Please design the holder that keeps a battery in place on a metal tray inside a dry hull. The soft pack is 74 mm wide, 173 mm long and 45 mm high and weighs 1.35 kg. It is lifted out after every outing, so nothing may scratch or snag it.

Count from the middle of the pack, y aft. The tray is 112 mm wide and ends at y 52; the pack runs on past it. It has M3 threads at x ±47, y −71 and 27, and two M3 screw heads stand on it at x ±44, y 43. The hull's end plate is at y 91. Two straps, 20 mm wide, hold the pack down at y −48 and 6. They come up through tray slots at x ±38, close against the pack's sides.

The vehicle pitches, rolls and gets knocked: allow 40 N in any direction. Air in the hull may reach 60 °C. One is needed a year.

The straps take the lift, so the cradle only has to stop the pack from sliding. An open tray with low walls does that. For a single piece I print it in PETG, which stays firm at 60 °C. It stands on its floor, so the walls need no support.

Inside it measures 75 × 174 mm, half a millimetre clear of the pack all round. Floor and walls are 2.4 mm thick, and the walls rise to 22 mm, under half the pack's height, so fingers can grip the pack above them.

Both flanks are cut away for 84 mm, floor edge included. The straps pass there directly against the pack and into their slots. Four ears reach out to the threads at x ±47, which keeps the screw heads outside the walls and away from the soft pack. The floor runs on past the tray's end and carries the whole length of the pack.

The model, in CadQuery:

```python
"""Battery cradle. y counts aft from the tray's front end, so the pack's middle lies at y 216; z counts up from the tray's top."""

import cadquery as cq

CLEARANCE = {3: 3.4, 4: 4.5, 5: 5.5, 6: 6.6}  # ISO 273 medium
BATTERY, BATTERY_Y = (74, 173, 45), 216
CRADLE_T, CRADLE_H, CRADLE_PLAY, CRADLE_EAR = 2.4, 22, 0.5, 14
CRADLE_SCREWS = [(x, y) for x in (-47, 47) for y in (145, 243)]

width, length = BATTERY[0] + 2 * CRADLE_PLAY, BATTERY[1] + 2 * CRADLE_PLAY
(ear_x, fore), (_, aft) = CRADLE_SCREWS[-2:]

# smooth all round the pack, and open at its flanks for the straps
cradle = (
    cq.Workplane("XY", origin=(0, BATTERY_Y, 0))
    .rect(width + 2 * CRADLE_T, length + 2 * CRADLE_T)
    .extrude(CRADLE_H)
    .edges("|Z")
    .fillet(CRADLE_T)
)
pocket = (
    cq.Workplane("XY", origin=(0, BATTERY_Y, CRADLE_T))
    .rect(width, length)
    .extrude(CRADLE_H - CRADLE_T)
)
flanks = (
    cq.Workplane("XY")
    .pushPoints([(side * (BATTERY[0] + CRADLE_EAR) / 2, (fore + aft) / 2) for side in (-1, 1)])
    .rect(CRADLE_EAR, aft - fore - CRADLE_EAR)
    .extrude(CRADLE_H)
)
ears = (
    cq.Workplane("XY")
    .pushPoints([(0, fore), (0, aft)])
    .rect(2 * ear_x + CRADLE_EAR, CRADLE_EAR)
    .extrude(CRADLE_T)
    .edges("|Z")
    .fillet(3)
)
screws = (
    cq.Workplane("XY")
    .pushPoints(CRADLE_SCREWS)
    .circle(CLEARANCE[3] / 2)
    .extrude(CRADLE_T)
)

result = cradle.cut(pocket).cut(flanks).union(ears).cut(screws)
```
